Four motor leads cross from the motor's top into the electronics box behind it. They need a guard against knocks and snagging, removable with a key. 3,000 a year, dry hall, up to 100 °C at the motor.

Datum: the box's front face, the motor's middle line and the motor's flat top, which is 46 mm wide. Right is as seen from the shaft's end.

- The leads rise 6.5 mm in front of the box, through a rubber lip 19.5 mm wide and 1.5 high that ends 21 mm in front.
- They enter the box through a second lip, 21.2 mm wide and 1.5 thick, whose top is at 13.8.
- The box has two M4 threads: 2 mm right at height 22.2, and 28.5 mm left at height 7.3.
- The box's top is at height 30.
- A soft seal under the guard needs a gap of 1 mm.

Both threads are in the box, so the guard hangs from its rear end and its front only rests on the seal. It has to be stiff for its weight. Steel DC01, 1 mm thick and folded on all sides, does that, and laser and press brake need no tool of their own. Powder coating keeps rust off.

Six folds make it from one blank: the left side, two for the sloped right shoulder, the front, an upright tab and a side lug. The tab reaches the upper thread and the lug the left one. Screws so far apart both across and in height stop it from twisting.

It is 44 mm wide, so its foot stays on the motor's flat, and 40 mm long. The roof's underside is 14.8 mm above the motor, 1 mm over the upper rubber lip.

Bends are R1.5, with 0.6 mm reliefs where folds meet. The front's seams stay open by 0.2 mm, as the seal only has to keep dust out at the foot.

The part in OpenSCAD (millimetres):

```openscad
// Lead cover. Folded from one blank; the origin lies on the box's front face, level with the cover's foot, 1 mm above the motor's flat top.

$fn = 96;
eps = 0.01;

M4_CLEAR = 4.5;
COVER_W = 44;
COVER_L = 40;
COVER_H = 14.8;
COVER_SLOPE = 10.5;
COVER_T = 1;
COVER_R = 1.5;
COVER_SEAM = 0.2;
COVER_RELIEF = 0.6;
TAB_LEFT = -18;
TAB_RIGHT = 8.5;
TAB_H = 12.2;
TAB_R = 5;
TAB_SCREW = [2, 21.2];  // across, and above the cover's foot
LUG_W = 10;
LUG_TIP = -34.5;
LUG_SCREW = [-28.5, 6.3];

COVER_BEND = COVER_R + COVER_T;
COVER_KNEE = COVER_H - COVER_SLOPE;
COVER_SHOULDER = COVER_W / 2 - COVER_SLOPE;
COVER_NOTCH = COVER_BEND + COVER_T / 2;  // how far the reliefs reach in
BROW_LEFT = COVER_BEND - COVER_W / 2 + COVER_RELIEF;
BROW_RIGHT = COVER_SHOULDER - COVER_BEND * tan(22.5) - COVER_RELIEF;
LUG_LOW = LUG_SCREW[1] - LUG_W / 2;

half = COVER_W / 2;
roof = COVER_H - COVER_T;

// Unit normal to the left of the way from a to b.
function normal(a, b) = [a[1] - b[1], b[0] - a[0]] / norm(b - a);

// Arc round the bend at p, between a and b.
function bend(a, p, b, outer, radius) =
    let (
        n = normal(a, p),
        m = normal(p, b),
        centre = p + (n + m) / (1 + n * m) * outer,
        start = atan2(n[1], n[0]),
        turn = acos(n * m),
        steps = max(1, round($fn * turn / 360))
    )
    [for (i = [0:steps])
        let (angle = start + turn * i / steps)
        centre - radius * [cos(angle), sin(angle)]];

// One face of the bent strip, depth below its outside.
function skin(line, depth, outer) =
    let (last = len(line) - 1)
    [
        line[0] + depth * normal(line[0], line[1]),
        for (k = [1:last - 1])
            each bend(line[k - 1], line[k], line[k + 1], outer, outer - depth),
        line[last] + depth * normal(line[last - 1], line[last])
    ];

// The section of a bent strip whose outside runs along line and turns left at each corner.
module folded(line, thickness = COVER_T, radius = COVER_R) {
    outside = skin(line, 0, radius + thickness);
    inside = skin(line, thickness, radius + thickness);
    polygon(concat(outside, [for (i = [len(inside) - 1:-1:0]) inside[i]]));
}

// Extrudes a section drawn across and up, from y towards the front.
module across(y, length) {
    translate([0, y, 0]) rotate([90, 0, 0]) linear_extrude(length) children();
}

// Extrudes a section drawn along y and up, from left to right.
module along(left, right) {
    translate([left, 0, 0]) rotate([90, 0, 90]) linear_extrude(right - left) children();
}

// The front wall below its bend, across and up; it stands between the side walls.
module cover_front() {
    inset = COVER_T + COVER_SEAM;
    side = COVER_W / 2 - inset;
    knee = COVER_KNEE - inset * tan(22.5);
    brow = COVER_H - COVER_BEND;
    polygon([[-side, brow], [-side, 0], [side, 0], [side, knee], [side - (brow - knee), brow]]);
}

// roof and both sides
module shell() {
    difference() {
        across(-COVER_SEAM, COVER_L - 2 * COVER_SEAM)
            folded([[half, 0], [half, COVER_KNEE], [COVER_SHOULDER, COVER_H], [-half, COVER_H], [-half, 0]]);
        // reliefs for the tab, the lug and the front
        translate([TAB_LEFT - COVER_RELIEF, -COVER_NOTCH, roof - eps])
            cube([TAB_RIGHT - TAB_LEFT + 2 * COVER_RELIEF, COVER_NOTCH, COVER_T + 2 * eps]);
        translate([-half - eps, -COVER_NOTCH, -eps])
            cube([COVER_T + 2 * eps, COVER_NOTCH, LUG_LOW + LUG_W + COVER_RELIEF + eps]);
        translate([BROW_LEFT - COVER_RELIEF, -COVER_L, roof - eps])
            cube([BROW_RIGHT - BROW_LEFT + 2 * COVER_RELIEF, COVER_NOTCH, COVER_T + 2 * eps]);
    }
}

module front() {
    along(BROW_LEFT, BROW_RIGHT)
        folded([[COVER_NOTCH - COVER_L + eps, COVER_H], [-COVER_L, COVER_H], [-COVER_L, 0]]);
    across(COVER_T - COVER_L, COVER_T) cover_front();
}

// upright tab
module tab() {
    shoulder = COVER_H + TAB_H - TAB_R;
    along(TAB_LEFT, TAB_RIGHT)
        folded([[-COVER_NOTCH - eps, roof], [0, roof], [0, shoulder]]);
    across(0, COVER_T)
        hull()
            for (x = [TAB_LEFT + TAB_R, TAB_RIGHT - TAB_R])
                translate([x, shoulder]) circle(TAB_R);
}

// side lug
module lug() {
    translate([0, 0, LUG_LOW])
        linear_extrude(LUG_W)
            folded([[COVER_T - half, -COVER_NOTCH - eps], [COVER_T - half, 0], [LUG_TIP + LUG_W / 2, 0]]);
    across(0, COVER_T)
        translate([LUG_TIP + LUG_W / 2, LUG_SCREW[1]]) circle(LUG_W / 2);
}

difference() {
    union() {
        shell();
        front();
        tab();
        lug();
    }
    across(eps, COVER_T + 2 * eps)
        for (screw = [TAB_SCREW, LUG_SCREW])
            translate(screw) circle(M4_CLEAR / 2);
}
```
